This wall divides a liquid handler's slides from its service bay. Positions are (x, z) from middle and bench in mm; "/" separates values. The wall's front face lies at y 596.
- Base: top z 45, M4 screws x 0/±180, y 580.
- Side covers: inner faces x ±265, M4, y 580, z 65/675. Shelf: M4 (±150, 675).
- Units with M4 screws, in front: high-voltage module (-201/-139, 282), air valves (-66/26, 620), fan (±52.5, 782.5/887.5). Behind: pump (76/144, 100), vacuum valve (189/237, 520), water trap (182/244, 150), bottle caddy (-194/-86, 130).
- Ports or plugs up to 14 mm pass midway between the screws of valves, trap and pump.
- M12 fittings (-140, 85), (±25, 150); 22 mm stop switch (170, 835), pushed with 30 N; mains inlet 27.8 x 47.8 mm (-190, 790); earth stud M4 (-130, 790); network socket 18 x 16 mm (0, 715).
- The fan, bore 114 mm, blows out at (0, 835); fingers stay out.
- Top limit z 912; 200 yearly.

Nearly everything here is a hole in the right place. A laser cuts most of them from one 2 mm steel sheet, and three bends finish the part.

The flanges point forward and are 28 mm deep. The lower one is the foot on the base. The side ones end at x ±265, flat against the covers, and hold the nuts for their screws. They also stiffen the wall where it stands free above the shelf. The stop switch pushes 160 mm above the shelf's screws, where the two flanges bend 30 x 160³ / (3 x 210,000 x 7,300) = 0.03 mm; the sheet between them gives more.

Units and covers screw into pressed-in nuts, so each can be fitted from one side.

Behind the fan are ten slots 6 mm wide, with 4 mm webs. They follow the fan's round bore and open about 5,800 mm², yet are too narrow for a finger. Ports and plugs go through 16 mm holes, which leaves 1 mm round a 14 mm port.

CAD program (FreeCAD, mm):

```python
"""Rear bulkhead."""

import FreeCAD as App
import Part
from FreeCAD import Vector
from math import sqrt

X, Y, Z = Vector(1, 0, 0), Vector(0, 1, 0), Vector(0, 0, 1)
LOOSE = 5.5  # where bent sheets or castings meet
CLINCH = 5.4  # self-clinching nuts: hole


def pm(half, middle=0):
    return middle - half, middle + half


def grid(us, vs):
    return [(u, v) for u in us for v in vs]


HEIGHT = 915
COVER_X, COVER_T, FRAME_T, BEND_R = 266.5, 1.5, 2, 2
FOOT_H = 20
BASE_T = 25
BASE_HALF = 258
FLOOR = FOOT_H + BASE_T
REAR_Y, SHELF_Z = 596, 690  # inner face of the bulkhead, top of the shelf
STOP_HOLE = 22.3
FOOT_SCREWS = grid((-180, 0, 180), [REAR_Y - 16])
SHELF_SCREWS = grid(pm(150), [SHELF_Z - 15])
SIDE_SCREWS = grid([REAR_Y - 16], (FLOOR + 20, SHELF_Z - 15))
BOTTLE_X = -140
CADDY_SCREWS = grid(pm(54, BOTTLE_X), [130])
LEVEL_AT = (BOTTLE_X, 85)
UNION_AT = (-25, 150)
FILTER_AT = (25, 150)
VACUUM_X = 213
STUD_D = 4
INLET_AT, EARTH_AT, FAN_AT, REAR_STOP_AT = (-190, 790), (-130, 790), (0, 835), (170, 835)
FAN_SCREWS = grid(pm(52.5, FAN_AT[0]), pm(52.5, FAN_AT[1]))
INSIDE_X = COVER_X - COVER_T

# width and place in x and z
REAR_UNITS = {"HV module": (50, (-170, 282)),
              "Air valves": (80, (-20, 620)),
              "Vacuum valve": (36, (VACUUM_X, 520)),
              "Water trap": (50, (VACUUM_X, 150)),
              "Pump": (56, (110, 100))}


def unit_screws():
    return [(x, at[1]) for wide, at in REAR_UNITS.values() for x in pm(wide / 2 + 6, at[0])]


def slab(us, vs, r):
    """Cutter with rounded corners, through the sheet."""
    deep = FRAME_T + 2
    block = Part.makeBox(us[1] - us[0], deep, vs[1] - vs[0], Vector(us[0], REAR_Y - 1, vs[0]))
    corners = [e for e in block.Edges if abs(e.CenterOfMass.y - (REAR_Y - 1 + deep / 2)) < 0.1]
    return block.makeFillet(r, corners)


def holes(points, d):
    """Cutters through the sheet, at points in x and z."""
    return [Part.makeCylinder(d / 2, FRAME_T + 2, Vector(x, REAR_Y - 1, z), Y) for x, z in points]


def flange(edge, face, high, place, along):
    """Bent flange from the edge of the sheet to its outer face; place puts a section point in space."""
    t = FRAME_T
    side = 1 if face > edge else -1
    bend = BEND_R + t
    middle = face - side * bend

    def arc(r):
        k = r * sqrt(0.5)
        return [place(middle, bend - r),
                place(middle + side * k, bend - k),
                place(middle + side * r, bend)]

    outer, inner = arc(BEND_R + t), arc(BEND_R)
    start, end = place(edge, 0), place(edge, t)
    tip_out, tip_in = place(face, high), place(face - side * t, high)
    section = Part.Wire([
        Part.LineSegment(start, outer[0]).toShape(),
        Part.Arc(*outer).toShape(),
        Part.LineSegment(outer[2], tip_out).toShape(),
        Part.LineSegment(tip_out, tip_in).toShape(),
        Part.LineSegment(tip_in, inner[2]).toShape(),
        Part.Arc(inner[2], inner[1], inner[0]).toShape(),
        Part.LineSegment(inner[0], end).toShape(),
        Part.LineSegment(end, start).toShape(),
    ])
    return Part.Face(section).extrude(along)


def make_rear_bulkhead():
    back = REAR_Y + FRAME_T
    low, top = FLOOR + 7, HEIGHT - 7

    # Sheet with three flanges; corners stay open
    sheet = Part.makeBox(2 * BASE_HALF, FRAME_T, top - low, Vector(-BASE_HALF, REAR_Y, low))
    flanges = [flange(side * BASE_HALF, side * INSIDE_X, 28,
                      lambda u, w: Vector(u, back - w, low), Z * (top - low))
               for side in pm(1)]
    flanges.append(flange(low, FLOOR, 28,
                          lambda u, w: Vector(-BASE_HALF, back - w, u), X * (2 * BASE_HALF)))
    body = sheet.multiFuse(flanges).removeSplitter()

    cutters = []
    for x in range(-45, 46, 10):
        cutters.append(slab(pm(3, FAN_AT[0] + x), pm(round(sqrt(57**2 - x**2)), FAN_AT[1]), 2))
    cutters.append(slab(pm(14, INLET_AT[0]), pm(24, INLET_AT[1]), 1))  # C14 inlet module
    cutters.append(slab(pm(10), pm(9, SHELF_Z + 25), 1))  # RJ45
    cutters += holes([LEVEL_AT, UNION_AT, FILTER_AT], 12.2)
    cutters += holes([at for name, (wide, at) in REAR_UNITS.items() if name != "HV module"], 16)
    cutters += holes([REAR_STOP_AT], STOP_HOLE)
    cutters += [Part.makeCylinder(LOOSE / 2, FRAME_T + 2, Vector(x, y, FLOOR - 1), Z) for x, y in FOOT_SCREWS]
    cutters += holes([EARTH_AT], STUD_D)
    cutters += holes(SHELF_SCREWS + FAN_SCREWS + CADDY_SCREWS + unit_screws(), CLINCH)
    for side in pm(1):
        cutters += [Part.makeCylinder(CLINCH / 2, FRAME_T + 2, Vector(side * (INSIDE_X + 1), y, z), X * -side)
                    for y, z in SIDE_SCREWS]
    return body.cut(cutters).removeSplitter()


result = make_rear_bulkhead()
Part.show(result)
```
